A measuring board sits in a metal box beside motor cables carrying up to 40 A, and its signals are weak. You are designing the lid, which must close the screen electrically.

Datum: the board's centre, seen from outside the lid. Up is the lid's own; in the robot it points down. The box is a rectangular aluminium tube, 120 x 140 mm outside with 3 mm walls; its centre lies 14 mm below the datum. Four M3 pillars end under the lid, drawn level with the rim of the tube, at ±50 mm across and ±45 mm up. Four M12 sockets with M16 x 1.5 threads, 8 mm long and with 19 mm hexagons, go into the lid, and the cables' screens end in them. They stand in a column 24 mm to the right, at -48, -20, 8 and 36 mm. Indoors, dry, closed housing. 300 a year.

The lid is part of the screen, so it is bare aluminium: paint or anodising would insulate the sockets and the rim of the box.

It has to land on the rim and not on the pillars. The tube is drawn 61.6 mm long, and so is the stack of standoff, board and pillar inside it (10 + 1.6 + 50). At that length a board 10% too thick lifts the lid 0.16 mm off the rim, and the screen is open. I therefore ask the tube's designer to cut it 0.5 mm longer, to 62.1 mm. Even with the thick board the pillars then end 0.34 mm under the lid, and the screws pull it onto the rim. Their pull runs through the pillars' M3 studs, so they are tightened to only 0.3 N m, about 500 N each.

It covers the tube exactly, 120 x 140 mm, and is therefore set 14 mm off the board's centre. The corners have a radius of 2 mm.

I take 6 mm sheet, thicker than a cover needs, because the sockets screw straight into it. That gives each M16 x 1.5 thread four turns and metal contact all round, with no nuts inside the box. The 28 mm pitch leaves room to turn a 19 mm hexagon.

The outline is laser cut from 5052. The threads and the four 3.4 mm screw holes are drilled and tapped in a jig.

The model, in FreeCAD:

```python
"""Box lid."""

import FreeCAD as App
import Part
from FreeCAD import Vector


def grid(x, y):
    return [(a * x / 2, b * y / 2) for a, b in ((1, 1), (-1, 1), (-1, -1), (1, -1))]


def drilled(points, d, depth):
    """Cylinders that go down from the top of the panel."""
    return [Part.makeCylinder(d / 2, depth, Vector(x, y, PANEL_T - depth)) for x, y in points]


PANEL_T = 6

BOARD_W = 110
BOARD_H = 100
BOARD_AT = (60, -14)
BOARD_SCREWS = grid(BOARD_W - 10, BOARD_H - 10)
BOX_W = 120
BOX_H = 140
BOX_AT = (60, 0)
RESOLVER_SOCKETS, LID_AT = [(24, y) for y in (-48, -20, 8, 36)], (0, BOARD_AT[1] - BOX_AT[1])  # from the board's centre, with y down in the robot; BOARD_AT and BOX_AT have y up

lid = Part.makeBox(BOX_W, BOX_H, PANEL_T, Vector(LID_AT[0] - BOX_W / 2, LID_AT[1] - BOX_H / 2, 0))
lid = lid.makeFillet(2, [e for e in lid.Edges if e.BoundBox.ZLength > PANEL_T / 2])

resolver_sockets = drilled(RESOLVER_SOCKETS, 16, PANEL_T + 3)
screw_holes = drilled(BOARD_SCREWS, 3.4, PANEL_T + 1)

result = lid.cut(resolver_sockets + screw_holes)
Part.show(result)
```
